Two of these stand at the rear of a delivery robot's base and hold the plate above at its height, so 600 are made a year. From the top of the 4.76 mm floor plate, which has a 13 mm seat hole, the upper plate's underside lies 110 mm up; that plate is 3 mm thick, with a 13.1 mm hole for the left piece and a slot of 14.1 x 13.1 mm, its length crosswise, for the right one, and on it stands a spacer with a seat 13 mm wide and 4 deep. An M8 bolt from below reaches 20.2 mm above the floor plate, and one from above comes down through the spacer to 95.8 mm. The tower's weight and a push at its top load the piece with up to 300 N along its axis, either way.

Both ends are round seats on one axis, so this is a turned piece. It is 6061-T6 bar of 19.05 mm, left at its stock diameter and faced to 110 mm between shoulders, since that length sets the plates parallel.

A pilot of 12.8 mm, 3 mm long, centres the foot in the floor plate and stays within its thickness. The spigot at the top has the same diameter and is 6 mm long: it passes through the upper plate and enters the spacer by 3 mm, so one feature lines up both. In the slot it holds the plate fore and aft only, so the distance between the two pieces needn't be exact.

The M8 threads start at the ends of pilot and spigot. The lower bolt engages for 23 mm and the upper one for 20 mm, two and a half diameters or more, which suits steel bolts in aluminium. Each thread runs about 3 to 4 mm past its bolt's end. The 300 N is small beside what the bolts clamp.

CAD program (CadQuery, mm):

```python
"""Post."""

import cadquery as cq

LEAD_IN = 0.5
POST_D = 19.05
POST_L = 110
POST_SCREW = 8
POST_THREAD = 26
TIE_THREAD = 24
POST_SPIGOT_D = 12.8
POST_SPIGOT = 6
POST_PILOT = 3

length = POST_L
foot_thread = POST_THREAD

r, spigot, thread, foot, top = POST_D / 2, POST_SPIGOT_D / 2, POST_SCREW / 2, -POST_PILOT, length + POST_SPIGOT

result = (
    cq.Workplane("XZ")
    .polyline([
        (0, foot + foot_thread),
        (thread, foot + foot_thread),
        (thread, foot),
        (spigot - LEAD_IN, foot),
        (spigot, foot + LEAD_IN),
        (spigot, 0),
        (r - LEAD_IN, 0),
        (r, LEAD_IN),
        (r, length - LEAD_IN),
        (r - LEAD_IN, length),
        (spigot, length),
        (spigot, top - LEAD_IN),
        (spigot - LEAD_IN, top),
        (thread, top),
        (thread, top - TIE_THREAD),
        (0, top - TIE_THREAD),
    ])
    .close()
    .revolve(360, (0, 0, 0), (0, 1, 0))
)
```
